Six guitar tuners stand in a row at 23.8 mm pitch on the back of a wooden head, and each needs a frame for its worm gear: 18,000 frames a year. From the post's axis at the head's back, with x along the row, the post turns on a 4.5 mm journal, and the worm's axis lies across the row at x = 6.9 mm, 5.6 mm out from the wood. The worm has 3.5 mm shanks and a body 12 mm long that needs 0.2 mm of end play and pushes endwise with 53 N. A 0.6 mm sheet cover, its lid's inner face 9.8 mm from the wood, closes the bearings and must stay on for good; 2.2 mm screws hold the frame to the head.

At 18,000 a year, a blanking die and forming tools pay, so the frame is one strip of 1.5 mm DC01 steel bent into a U and nickel-plated.

Its two ears stand 12.2 mm apart and take the worm's thrust on their inner faces. Each has a 3.6 mm slot open at the outer end, so the worm drops in sideways; the cover then closes the slots. If 9.2 mm of an ear's width carries the thrust, its root sees 53 × 4.1 / (9.2 × 1.5² / 6) = 63 MPa, against about 140 MPa at yield.

A 3 mm lug on each ear passes through the cover and is staked over it, which needs no further fastener.

The foot is 23.6 mm long, leaving 0.2 mm to the next tuner. Its ends are notched, so neighbours share a screw and a row of six needs only seven.

The model, in FreeCAD:

```python
"""Tuner base."""

from math import atan, cos, degrees, pi, prod, radians

import FreeCAD as App
import Part
from FreeCAD import Vector

TUNER_PITCH = 23.8
MODULE = 0.5
TEETH = 15
SHIFT = 0.3
WORM_PITCH_D = 6
WORM_L = 12
END_PLAY = 0.2
LEAD_ANGLE = degrees(atan(MODULE / WORM_PITCH_D))  # 4.8 degrees: self-locking
LEAD = pi * MODULE / cos(radians(LEAD_ANGLE))
WHEEL_R = TEETH * LEAD / (2 * pi)
WORM_X, WORM_Z = WHEEL_R + SHIFT * MODULE + WORM_PITCH_D / 2, -5.6
SHANK_D = 3.5
JOURNAL_D = 4.5
BASE_T = 1.5
BASE_R = 0.75
COVER_T = 0.6
CASE_X = 3
CASE_L = 17
CASE_H = 9.8
NOTCH_D = 2.4
EAR_SLOT = SHANK_D + 0.1
LUG_X, LUG_W, LUG_HEAD = 2, 3, (4, 2.25, 0.5)  # a lug on each ear is staked over the cover
EAR_Y = (WORM_L + END_PLAY + BASE_T) / 2
FOOT_X = TUNER_PITCH / 2 - 0.1
FOOT_W = WORM_L + END_PLAY - 2 * BASE_R


def block(length, width, height, x, y, z):
    """A box centred on x and y, standing on z."""
    return Part.makeBox(length, width, height, Vector(x - length / 2, y - width / 2, z))


def bent_block(width, height, r):
    """A block as long as the case, standing on its open side, with top edges of radius r."""
    box = block(CASE_L, width, height, CASE_X, 0, -CASE_H)
    top = height - CASE_H
    edges = [
        e
        for e in box.Edges
        if abs(e.tangentAt(e.FirstParameter).x) > 0.99 and abs(e.CenterOfMass.z - top) < 1e-6
    ]
    return box.makeFillet(r, edges)


def worm_slot(z, way, w):
    """Half of the worm's bearing, open along z."""
    end = Part.makeCylinder(w / 2, 2 * WORM_L, Vector(WORM_X, -WORM_L, z), Vector(0, 1, 0))
    return end.fuse(block(w, 2 * WORM_L, 6, WORM_X, 0, z + 3 * way - 3))


def base_hole(d, x):
    """A drill of diameter d through the base plate."""
    return Part.makeCylinder(d / 2, 3 * BASE_T, Vector(x, 0, -2 * BASE_T))


def lug_length(staked):
    return COVER_T if staked else COVER_T + prod(LUG_HEAD) / (LUG_W * BASE_T)


staked = True

slot = worm_slot(WORM_Z, -1, EAR_SLOT)
foot = block(2 * FOOT_X, FOOT_W, BASE_T, CASE_X, 0, -BASE_T)
base = (
    bent_block(2 * EAR_Y + BASE_T, CASE_H, BASE_R + BASE_T)
    .cut(bent_block(2 * EAR_Y - BASE_T, CASE_H - BASE_T, BASE_R))
    .fuse(foot)
    .cut(base_hole(NOTCH_D, CASE_X - TUNER_PITCH / 2))
    .cut(base_hole(NOTCH_D, CASE_X + TUNER_PITCH / 2))
    .cut(base_hole(JOURNAL_D + 0.1, 0))
    .cut(slot)
)

lug_l = lug_length(staked)
lugs = [block(LUG_W, BASE_T, lug_l, LUG_X, y, -CASE_H - lug_l) for y in (-EAR_Y, EAR_Y)]
base = base.multiFuse(lugs)
if staked:
    heads = [
        block(*LUG_HEAD, LUG_X, y, -CASE_H - COVER_T - LUG_HEAD[2]) for y in (-EAR_Y, EAR_Y)
    ]
    base = base.multiFuse(heads)

result = base.removeSplitter()
Part.show(result)
```
